This case holds a gear train on the side of a robot's wrist, 400 a year; sizes run from the wrist centre, x outward and z up. It seats on a housing at x = 76 with M8 threads at y = ±41, z = −98 and −128 and a Ø60 bore at z = −112, and carries a Ø53 sleeve, x = 44 to 76 at z = 0, on which the wrist's second bearing runs. Two shafts at z = 0 and −112 each need 20 × 42 × 12 bearings starting at x = 38 and 76, and a Ø36 idler stud sits at z = −56; their wheels, Ø56 and Ø64, turn in grease between x = 88 and a cover at 120, pushing up to 3.4 kN on the stud, and a ledge at z = −150 limits the case below. A cable tie mount is held to the side at y = 64 by one M5 screw, at x = 104 and z = −25.

Two long spigots and a closed gear room in one light piece call for a casting. It is sand cast in A356 and machined from both sides.

The upper spigot is milled to Ø53 for the sleeve, the lower one to Ø60 for the housing's bore, which locates the case. Each is hollow and holds a shaft's inner bearing at its tip; the outer bearing sits in the floor of the gear room. Between the two, the bore narrows to Ø36. The bearings' outer rings take this rib between them, so the shaft is held both ways without retaining rings. The inner seats are 0.025 mm tight, as aluminium grows away from steel when warm; the bearings in the floor may slide in theirs.

The room's side walls are 12 mm thick, enough for six M5 threads for the cover. A boss inside one wall keeps the thread of a cable tie blind, so that no grease leaks through it. The four Ø9 holes for the M8 screws do open into the grease, and the floor as cast is too rough for the seal washers under the screws' heads. Each hole therefore has a spot face of Ø15, milled from the room down to x = 87. It takes the Ø14 washer and stays 0.5 mm clear of the fillet at the foot of the wall.

CAD program (CadQuery, mm):

```python
"""Side case."""

import cadquery as cq

FLOAT = 0.02
ALLOY_SNUG = 0.025  # on a bearing seat in aluminium (P7), which grows away from the ring as it warms
LEAD_IN = 0.8
CLEARANCE = {3: 3.4, 4: 4.5, 5: 5.5, 6: 6.6, 8: 9, 10: 11, 12: 13.5, 16: 17.5, 20: 22}


def grid(xs, ys):
    return [(x, y) for x in xs for y in ys]


B6004 = (20, 42, 12)
B6812 = (60, 78, 10)
SOLE_Z = -150
SIDE_PITCH = 2 * (26 + 30) / 2
CASE_X = (76, 120)
CASE_R = 64
CASE_FLOOR = 88
SPIGOT_X = 38
CROSS_SHAFTS = [(0, 0), (0, -2 * SIDE_PITCH)]
END_FLOAT = 0.04
SLEEVE_SEAT = 53
STUD_D = 36
CASE_SPOTS, SIDE_COVER_SPOTS = grid((-41, 41), (-98, -128)), grid((-58, 58), (0, -66, -132))
TIE_AT, TIE_DEPTH, TIE_BOSS = (104, CASE_R, -25), 10, 16  # a boss inside the wall keeps this thread out of the grease


def side_block(r, bottom, corner, start, end):
    """Extrudes the outline of the case between two heights along x."""
    return (
        cq.Workplane("YZ", origin=(start, 0, (r + bottom) / 2))
        .rect(2 * r, r - bottom)
        .extrude(end - start)
        .edges("|X and <Z").fillet(corner)
        .edges("|X and >Z").fillet(r - 14)
    )


inner, outer = CASE_X
pocket = side_block(CASE_R - 12, SOLE_Z + 8, 8, CASE_FLOOR, outer + 20).faces("<X").edges().fillet(3)
case = side_block(CASE_R, SOLE_Z + 2, 6, inner, outer).cut(pocket)

tie_boss = (
    cq.Workplane("YZ", origin=(CASE_FLOOR - 1, 0, 0))
    .center(TIE_AT[1] - TIE_DEPTH, TIE_AT[2])
    .circle(TIE_BOSS / 2)
    .extrude(TIE_AT[0] + TIE_BOSS / 2 - (CASE_FLOOR - 1))
)
case = case.union(tie_boss)

for d, (y, z) in zip((SLEEVE_SEAT, B6812[0]), CROSS_SHAFTS):
    spigot = (
        cq.Workplane("YZ", origin=(SPIGOT_X, y, z))
        .circle(d / 2)
        .extrude(inner - SPIGOT_X)
        .faces("<X").edges().chamfer(LEAD_IN)
    )
    case = case.union(spigot)

floor = cq.Workplane("YZ", origin=(CASE_FLOOR, 0, 0))
spigot_end = cq.Workplane(cq.Plane(origin=(SPIGOT_X, 0, 0), xDir=(0, -1, 0), normal=(-1, 0, 0)))
rim = cq.Workplane("YZ", origin=(outer, 0, 0))
back = cq.Workplane(cq.Plane(origin=TIE_AT, xDir=(-1, 0, 0), normal=(0, 1, 0)))

# shaft bores, with a bearing seat at each end
floor_seat = B6004[1] + FLOAT
spigot_seat = B6004[1] - ALLOY_SNUG
case = case.copyWorkplane(floor).pushPoints(CROSS_SHAFTS).hole(36)
case = (
    case.copyWorkplane(floor)
    .pushPoints(CROSS_SHAFTS)
    .cskHole(floor_seat, floor_seat + 2 * LEAD_IN, 90, depth=B6004[2] + END_FLOAT)
)
case = (
    case.copyWorkplane(spigot_end)
    .pushPoints(CROSS_SHAFTS)
    .cskHole(spigot_seat, spigot_seat + 2 * LEAD_IN, 90, depth=B6004[2])
)

# bore for the idler's stud
case = (
    case.copyWorkplane(floor)
    .pushPoints([(0, -SIDE_PITCH)])
    .cskHole(STUD_D, STUD_D + 2 * LEAD_IN, 90)
)

# spot faces for the seal washers, as these holes open into the grease
case = case.copyWorkplane(floor).pushPoints(CASE_SPOTS).cboreHole(CLEARANCE[8], 15, 1)

# threads for the side cover and the tie
case = case.copyWorkplane(rim).pushPoints(SIDE_COVER_SPOTS).hole(5, 16)
case = case.copyWorkplane(back).pushPoints([(0, 0)]).hole(5, TIE_DEPTH)

result = case
```
